Please fill the gap between a robot's elbow shaft and the fork ear that supports it. All distances run along the shaft from the arm's middle plane.

The shaft is 69.98 mm thick up to 130 mm, tapers to 62 at 140, and goes on at 49.98 mm. The ear has an 80 mm H7 bore from 80 to 163 mm. A bearing's inner ring ends at 66 mm, and the next one, with a 50 mm bore, begins at 175 mm. The part must pass the shaft nut's clamping force, about 40 kN, from one to the other.

Two lip seals need a surface to run on: one for an 80 mm shaft at 69 mm, one for a 60 mm shaft at 171 mm. From 165 mm on, a swinging hub surrounds the smaller one.

When the drive pushes its hardest, the ear takes about 35 kN across the shaft. The part is slid in from outside after the shaft. 200 robots a year.

One stepped sleeve can support the shaft, pass the clamping force and carry both seals. Separate rings would add joints for grease to creep through. It is turned from C45 tube, 109 mm long.

From 66 to 163 mm it is 79.96 mm across, which slides into the ear and also suits the first seal. Then it steps down to 60 mm for the second seal, 2 mm before the swinging hub begins. Turning alone would leave both seal tracks soft, with a fine thread that can carry grease past the lips. So they are induction-hardened to at least 45 HRC before the finishing cuts, and plunge-ground last, to the same diameters and Ra 0.2 to 0.8 µm.

Inside, a 70.02 mm bore sits on the shaft's thick part. Bore and outer seat are cut in one chucking, because any error between them would tilt the shaft. Within the ear, 50 mm of the full shaft bears, so 35 kN makes 10 MPa. The bore narrows to 50.4 mm at 142 mm, which is 2 mm past the shaft's step. So the sleeve clamps on the bearings and never bottoms on the shaft.

The smaller end face has about 680 mm² and sees 59 MPa from the nut. Chamfers at the inner end lead the sleeve through ear and seal.

The model, in FreeCAD:

```python
"""Elbow sleeve."""

import FreeCAD as App
import Part
from FreeCAD import Vector

SLIP = 0.04
RING_FIT = 0.02

PIVOT_BEARING_WIDTH = 20  # 32010
ELBOW_BEARING_BORE = 70  # 30214
BORE = 80  # of the fork ear
EAR_OUT = 163
ELBOW_CONE = 66
TRIANGLE_CUPS = (195, 218)


def turned(profile):
    """A solid of revolution about z from (r, z)."""
    points = [Vector(r, 0, z) for r, z in profile]
    face = Part.Face(Part.makePolygon(points + points[:1]))
    return face.revolve(Vector(0, 0, 0), Vector(0, 0, 1), 360)


ELBOW_STEP = 140
TRIANGLE_CONES = (TRIANGLE_CUPS[0] - PIVOT_BEARING_WIDTH, TRIANGLE_CUPS[1] + PIVOT_BEARING_WIDTH)
EAR_R = (BORE - SLIP) / 2
SLEEVE_R = (ELBOW_BEARING_BORE + RING_FIT) / 2
ELBOW_SLEEVE = [(SLEEVE_R + 1, ELBOW_CONE), (EAR_R - 1, ELBOW_CONE), (EAR_R, ELBOW_CONE + 2), (EAR_R, EAR_OUT), (30, EAR_OUT), (30, TRIANGLE_CONES[0] - 1.5), (29.2, TRIANGLE_CONES[0]),
                (25.2, TRIANGLE_CONES[0]), (25.2, ELBOW_STEP + 2), (SLEEVE_R, ELBOW_STEP + 2), (SLEEVE_R, ELBOW_CONE + 1)]

result = turned(ELBOW_SLEEVE)
Part.show(result)
```
